Two upright steel plates form the neck of a serving robot and hold its screen head between their tips. This part ties them together a little below the head and carries the loudspeaker.

Datum: the head's pivot axis at mid-width, x down the neck, z out of its front.

- The plates' inner faces are at y ±40. Each has three 3.4 mm holes, at x 56, 70 and 84, z 2, and screws can only be driven from outside.
- The loudspeaker is 28 × 38 mm and 11 mm deep, with two M3 fixings 46 mm apart across the neck. It must face the back of the neck, centred at x 60.
- A 6 mm bundle of wires runs down the neck in front of the speaker and needs a place to be tied.
- A sideways push on the head reaches about 60 N before the robot tips.
- Dry, indoors, out of sight. 1,000 a year.

Two parallel faces and a floor between them make a channel, so I bend one from 3 mm DC01 sheet. It is 80 mm wide outside and fits between the plates; it is 40 mm long.

Screws arrive from outside with no room for nuts, so the legs themselves are tapped M3. Three millimetres of steel gives six turns of thread. Three screws a side, spread over 28 mm, stop the plates from turning against the bridge when the head is pushed sideways; 60 N is little for six M3 screws.

The floor lies at z -11 to -8, behind the screw line. The speaker is screwed to its rear face through two more tapped holes and so faces the back of the neck. The front of the floor stays free for the wires and a tie mount. The legs rise to z 8, which leaves 6 mm of metal beyond the screw centres, and the holes stay clear of the bends.

CAD program (OpenSCAD, mm):

```openscad
// Neck bridge.

$fn = 96;
eps = 0.01;

SIDES = [1, -1];
SPINE_W = 80;
CHEEK_Y = SPINE_W / 2;
BRIDGE_SCREWS = [[56, 2], [70, 2], [84, 2]];
SPEAKER_S = 60;

BRIDGE_Z = -11;
BRIDGE_T = 3;
SPEAKER_PITCH = 46;
BRIDGE_TOP = 8;
BRIDGE_START = 50;
BRIDGE_L = 40;
SCREW_D = 3;

// A flat-topped section with its two lower corners rounded.
module trough(half_width, bottom, top, r) {
    hull() {
        for (s = SIDES)
            translate([s * (half_width - r), bottom + r])
                circle(r);
        translate([-half_width, bottom + r])
            square([2 * half_width, top - bottom - r]);
    }
}

// The section of a sheet bent square, with an inner radius of one thickness.
module folded(t) {
    difference() {
        trough(CHEEK_Y, BRIDGE_Z, BRIDGE_TOP, 2 * t);
        trough(CHEEK_Y - t, BRIDGE_Z + t, BRIDGE_TOP + eps, t);
    }
}

module bridge() {
    difference() {
        translate([BRIDGE_START, 0, 0])
            rotate([90, 0, 90])
                linear_extrude(BRIDGE_L)
                    folded(BRIDGE_T);

        for (p = BRIDGE_SCREWS)
            translate([p[0], -50, p[1]])
                rotate([-90, 0, 0])
                    cylinder(d = SCREW_D, h = 100);

        for (s = SIDES)
            translate([SPEAKER_S, s * SPEAKER_PITCH / 2, BRIDGE_Z - eps])
                cylinder(d = SCREW_D, h = BRIDGE_T + 2 * eps);
    }
}

bridge();
```
